Twenty-four cables leave the back of a rack patch panel and need tying down, so that a pull never reaches their jacks. This part carries them from five feet at the bottom of the panel. Sizes are in mm from the front end of the middle foot's top surface: y rearward, z up.

- Feet: 20 wide, level, at x 0, ±106 and ±212, from y 0 to 18.5. The joint to each is centred at y 6.
- Jacks: 24 at 18.4 pitch, axes at z 20.3 and 17.3 in turn. Bodies reach y 34. They go in tilted, tails down, over sills as low as z 9.2.
- Ties: one per cable, up to 9 wide.
- Loads: 50 N of cables hanging evenly; 100 N pulling rearward.
- Earth: an M4 screw at either end, with bare metal under its lug.
- Room: y up to 103, nothing below z −2.8, and 450 between rack posts.
- Needed: 30,000 a year, in dry indoor rooms.

Hanging cables bend the shelf about its joints, 68.5 mm ahead of the ties. Five flat straps, 20 by 2 mm, see 50 × 68.5 / (5 × 13.33) = 51 MPa. In 1.5 mm sheet it would be 91 MPa, with little left for uneven loads.

One progressive-die stamping in galvanised DX51D makes straps and bar together. The zinc protects the ring left bare of powder around each tapped M4 earth hole. Bend radii equal the thickness, to keep that zinc whole.

The straps stay level for 39 mm, under the jack bodies and 7 mm below the lowest sills, so tails can drop. They then climb 8.5 mm at 35 degrees to bring the bar nearer the cables. Openings between the straps save weight.

The bar is 24.5 mm deep, with a 6.5 mm lip turned down to stiffen it. Each cable has two slots, 4 by 13 mm, at 8.5 mm centres. Their long sides run along the cable, so a 9 mm tie lies flat. Radii of 2 mm ease the corners where straps meet bar.

The model, in FreeCAD:

```python
"""Cable shelf. Origin: under the toe of the middle strap."""

from math import radians, tan

import FreeCAD as App
import Part
from FreeCAD import Vector

BEND_R = 1.0                # inside radius of the fold at the front of the panel's feet
CORNER_R = 1.0              # corners of the blanks
BODY_W = 444.0              # passes the 450 between the posts
PORTS = 24
PORT_PITCH = 18.4
SEAT_BACK = 10.8            # panel face to the jacks' shoulders, and to the back of the upright sheet they bear on
SHELF_T = 2.0               # the straps are flat, and bear the cables by their thickness alone
SHELF_BEND_R = SHELF_T      # keeps the zinc whole
DEPTH = 100.0               # of the whole panel
TOE_Y = SEAT_BACK + BEND_R  # from the panel's face: the toes lie on the feet, against the fold where that sheet turns back into them
SHELF_L = DEPTH - TOE_Y
STRAPS = 5
STRAP_W = 20.0
STRAP_PITCH = (BODY_W - STRAP_W) / (STRAPS - 1)
RAMP_Y = 40.0
RAMP_ANGLE = 35.0
RISE = 8.5
CREST_Y = RAMP_Y + RISE / tan(radians(RAMP_ANGLE))
BAR_W = 24.5
ROOT_R = 2.0                # eases the corners where the straps meet the bar
LIP_H = 6.5                 # turned down to stiffen the bar
TIE_SLOT_W = 4.0            # a tie's band lies along the slot, and may be up to 11 wide
TIE_SLOT_L = 13.0
TIE_SLOT_R = 1.0
TIE_PAIR = 8.5              # between the two slots of one cable
TIE_Y = 74.5
EARTH_D = 4.0               # tapped M4 for the screw of an earth lead
EARTH_Y = 58.0

X, Y, Z = Vector(1, 0, 0), Vector(0, 1, 0), Vector(0, 0, 1)


def row(count, pitch):
    """Evenly spaced places about the middle of the panel, from the left."""
    return [(i - (count - 1) / 2) * pitch for i in range(count)]


def tie_slot_xs():
    """A pair of slots behind each port."""
    return [x + side for x in row(PORTS, PORT_PITCH) for side in row(2, TIE_PAIR)]


def edges_along(part, axis):
    """The straight edges parallel to the axis."""
    return [
        e for e in part.Edges
        if isinstance(e.Curve, Part.Line)
        and abs(e.tangentAt(e.FirstParameter).dot(axis)) > 1 - 1e-6
    ]


def fillet_folds(part, r, *corners):
    """Round the edges along the sheet that lie at these (y, z) corners."""
    middles = [Vector(0, y, z) for y, z in corners]
    edges = [
        e for e in edges_along(part, X)
        if any(e.CenterOfMass.distanceToPoint(m) < 1e-3 for m in middles)
    ]
    return part.makeFillet(r, edges)


t = SHELF_T
lip_z = RISE + t - LIP_H
miter = t / 2 * tan(radians(RAMP_ANGLE / 2))

# Straps, ramps, bar and lip
foot_top, foot_under = (RAMP_Y - miter, t), (RAMP_Y + miter, 0)
crest_top, crest_under = (CREST_Y - miter, RISE + t), (CREST_Y + miter, RISE)
lip_top, lip_under = (SHELF_L, RISE + t), (SHELF_L - t, RISE)
profile = [
    (0, 0), foot_under, crest_under, lip_under, (SHELF_L - t, lip_z),
    (SHELF_L, lip_z), lip_top, crest_top, foot_top, (0, t), (0, 0),
]
outline = Part.makePolygon([Vector(-BODY_W / 2, y, z) for y, z in profile])
shelf = Part.Face(outline).extrude(Vector(BODY_W, 0, 0))
shelf = fillet_folds(shelf, SHELF_BEND_R, foot_top, crest_under, lip_under)
shelf = fillet_folds(shelf, SHELF_BEND_R + t, foot_under, crest_top, lip_top)

gap_w = STRAP_PITCH - STRAP_W
strap_gaps = [
    Part.makeBox(gap_w, SHELF_L - BAR_W, RISE + t, Vector(x - gap_w / 2, 0, 0))
    for x in row(STRAPS - 1, STRAP_PITCH)
]
shelf = shelf.cut(strap_gaps)
roots = [e for e in edges_along(shelf, Z) if abs(e.CenterOfMass.y - (SHELF_L - BAR_W)) < 1e-3]
shelf = shelf.makeFillet(ROOT_R, roots)
toe_corners = [e for e in edges_along(shelf, Z) if e.CenterOfMass.y < 1e-3]
lip_corners = [e for e in edges_along(shelf, Y) if e.CenterOfMass.y > SHELF_L - t]
shelf = shelf.makeFillet(CORNER_R, toe_corners + lip_corners)

# Tie slots and earth holes
tie_slot = Part.makeBox(
    TIE_SLOT_W, TIE_SLOT_L, t,
    Vector(-TIE_SLOT_W / 2, TIE_Y - TIE_SLOT_L / 2, RISE),
)
tie_slot = tie_slot.makeFillet(TIE_SLOT_R, edges_along(tie_slot, Z))
tie_slots = [tie_slot.translated(Vector(x, 0, 0)) for x in tie_slot_xs()]
earth_holes = [
    Part.makeCylinder(EARTH_D / 2, t, Vector(x, EARTH_Y, RISE))
    for x in row(2, BODY_W - STRAP_W)
]
result = shelf.cut(tie_slots + earth_holes)
Part.show(result)
```
